Wanted: the end piece that turns a straw into a link or leg with a pivot, for a walking toy.

- The pivot pin is 6.1 mm in diameter. Some of these pieces turn on it all the way round at 100 rpm, others swing; all run dry.
- Two such pieces share a pin side by side, at 4.2 mm from middle to middle.
- The straw has a 5.5 mm bore and a 0.25 mm wall. It stands square to the pin, with its end 5.2 mm from the pin's axis. Its line may lie up to 1 mm to one side of the piece's middle.
- Load: about 4 N in mid-swing, in any direction square to the pin, and more near the ends of the swing.
- Children push the straw on by hand and pull it off again; no glue.
- Ten per toy, 1,500 a year.

Ten in every toy makes this a piece to print quickly and without support, so it lies flat on the bed.

It is a ring, 9 mm outside and 4 mm wide, with one peg. The width leaves 0.2 mm between neighbours. The bore is 6.4 mm, 0.3 mm over the pin, with a small chamfer at both mouths.

The peg is 10 mm long, with a shank that stretches the straw slightly and two square-backed barbs. A flat along its underside, flush with the ring, lets it print without support and puts the layers along the peg; its axis is then 0.4 mm off the ring's middle.

PETG is tough enough for barbs that are used again and again. At 4 N the 1.3 mm ring wall sees about 0.318 × 4 × 3.85 / 1.13 = 4.3 MPa, which leaves a wide margin.

CAD program (CadQuery, mm):

```python
"""Eye."""

import cadquery as cq

STRAW_D = 6
STRAW_WALL = 0.25
STRAW_BORE = STRAW_D - 2 * STRAW_WALL
PEG_D = STRAW_BORE + 0.1  # it stretches the straw's cut end 1.8%
BARB_D = STRAW_BORE + 0.25  # 4.5% at a crest only, half of where PP yields; a peg 0.15 small still grips a bore 0.05 large
PEG_FLAT = 2.4  # from the axis to the flat that a peg is printed on
FLAT_GAIN = 0.05  # such a peg is this much thicker, to have the girth of a round one (17.6 and 18.0 in a bore of 17.3)
BARB_H = 0.25  # of its square back, behind which the straw closes in
BARB_LAND = 0.4  # one bead, so that the crest prints to size
BARB_RAMP = 1
BARB_RELIEF = 0.8
FIRST_BARB = 3.5  # from the straw's end
PEG_L = 10  # to the lead-in at its tip
RING_D = 9
RING_W = 4
RUNNING_PLAY = 0.3
RING_BORE = PEG_D + 2 * STRAW_WALL + RUNNING_PLAY  # the pin's 6.1 and the running play
LEAD_IN = 0.3
NECK = 5.2  # from a ring's axis to the shoulder that its straw stops on
PEG_RISE = PEG_FLAT - RING_W / 2  # a peg lies this far outboard of its ring's middle, so that its flat is narrow
RIB_D = STRAW_D - 0.3  # over the crests of a tight bore's ribs; this piece has none
TIP_D = RIB_D - 2 * STRAW_WALL  # 0.3 under the straw's bore, so that the straw starts easily


def round_peg(length, first_barb=None, gain=0):
    """A peg along z, from the straw's end at z = 0, with a barb at its tip and, if first_barb is given, another there."""
    shank, crest, tip = (PEG_D + gain) / 2, (BARB_D + gain) / 2, TIP_D / 2
    root = crest - BARB_H
    last_barb = length - BARB_RAMP - BARB_LAND
    backs = [first_barb, last_barb] if first_barb else [last_barb]
    outline = [(0, 0), (shank, 0), (shank, backs[0] - BARB_RELIEF)]
    for z in backs:
        outline += [(root, z), (crest, z), (crest, z + BARB_LAND), (tip if z == last_barb else root, z + BARB_LAND + BARB_RAMP)]
    outline += [(tip - LEAD_IN, length + LEAD_IN), (0, length + LEAD_IN)]
    return cq.Workplane("XZ").polyline(outline).close().revolve(360, (0, 0), (0, 1))


def flat_peg(neck):
    """A neck along x with a peg beyond it, flat underneath so that it lies on the printer's bed."""
    barbed = round_peg(PEG_L, FIRST_BARB, FLAT_GAIN).rotate((0, 0, 0), (0, 1, 0), 90).translate((neck, 0, 0))
    bed = cq.Workplane("XY", origin=(0, 0, -PEG_FLAT))
    above_bed = bed.box(neck + 2 * PEG_L, 2 * STRAW_D, 2 * STRAW_D, centered=(False, True, False))
    return barbed.intersect(above_bed).union(bed.box(neck, STRAW_D, RING_W, centered=(False, True, False)))


ring = (
    cq.Workplane("XY")
    .circle(RING_D / 2)
    .extrude(RING_W / 2, both=True)
    .union(flat_peg(NECK).translate((0, 0, PEG_RISE)))
    .cut(cq.Workplane("XY").circle(RING_BORE / 2).extrude(RING_W, both=True))
)
mouths = ring.edges("%CIRCLE").filter(lambda e: abs(e.radius() - RING_BORE / 2) < 0.01)

result = mouths.chamfer(LEAD_IN)
```
